Background: a wheeled cement mixer rests on two wheels and a foot. This part carries both wheels and is welded into the stand. Positions are from its middle.

- Wheels: bore 25.8 mm, hub 58 mm long, centred at 372 mm to each side, turning freely on the part.
- On both sides of each hub lies a washer 2 mm thick, held by a 5 mm split pin.
- Two struts straddle the part and are welded to it, between about 283 and 328 mm to each side.
- Worst load: 1,500 N up at one wheel, with a full drum on sloping ground.
- The machine must pass a 950 mm gate.
- It stands in mud and wet cement.

One is needed per machine, 3,000 a year.

A wheel bore of 25.8 mm suits 25.4 mm stock tube without any turning. I use a 2.5 mm wall in S235.

The wheel load acts 44 mm outside the strut: 1,500 × 44 = 66 Nm, over 940 mm³, is 70 MPa. The inner pin hole is nearer the wheel but weakens the tube to about 680 mm³, which gives 75 MPa. Both leave plenty for knocks, so a solid bar would only add weight.

Four 5 mm cross holes lie at 338 and 406 mm from the middle. A 5 mm split pin is itself about 4.5 mm thick, so between the pins there is 63.5 mm for 62 mm of hub and washers, and each wheel has about 1.5 mm of end play.

The tube is 830 mm long. That leaves 9 mm from the outer holes' centres to the ends and passes the gate easily. It is sawn, drilled, and powder coated once welded.

The part in OpenSCAD (millimetres):

```openscad
// Axle. It runs along z from one end at z = 0, so its middle is at z = 415.

$fn = 96;

POST = 50.8;
WHEEL_HUB = 58;
WHEEL_Y = 372;
AXLE_D = 25.4;
AXLE_WALL = 2.5;
AXLE_L = 830;
AXLE_WASHER = [25.8, 38, 2];
SPLIT_PIN = 5;
AXLE_PIN_Y = [for (s = [-1, 1]) WHEEL_Y + s * (WHEEL_HUB / 2 + AXLE_WASHER[2] + 3)];

module tube(outside, bore, length) {
    linear_extrude(height = length)
        difference() {
            circle(d = outside);
            circle(d = bore);
        }
}

// Through holes along y, at places in x and z.
module cross_holes(d, places) {
    for (p = places)
        translate([p[0], 0, p[1]])
            rotate([90, 0, 0])
                cylinder(h = 2 * POST, d = d, center = true);
}

AXLE_HOLES = [for (s = [-1, 1]) for (y = AXLE_PIN_Y) [0, AXLE_L / 2 + s * y]];

module axle() {
    difference() {
        tube(AXLE_D, AXLE_D - 2 * AXLE_WALL, AXLE_L);
        cross_holes(SPLIT_PIN, AXLE_HOLES);
    }
}

axle();
```
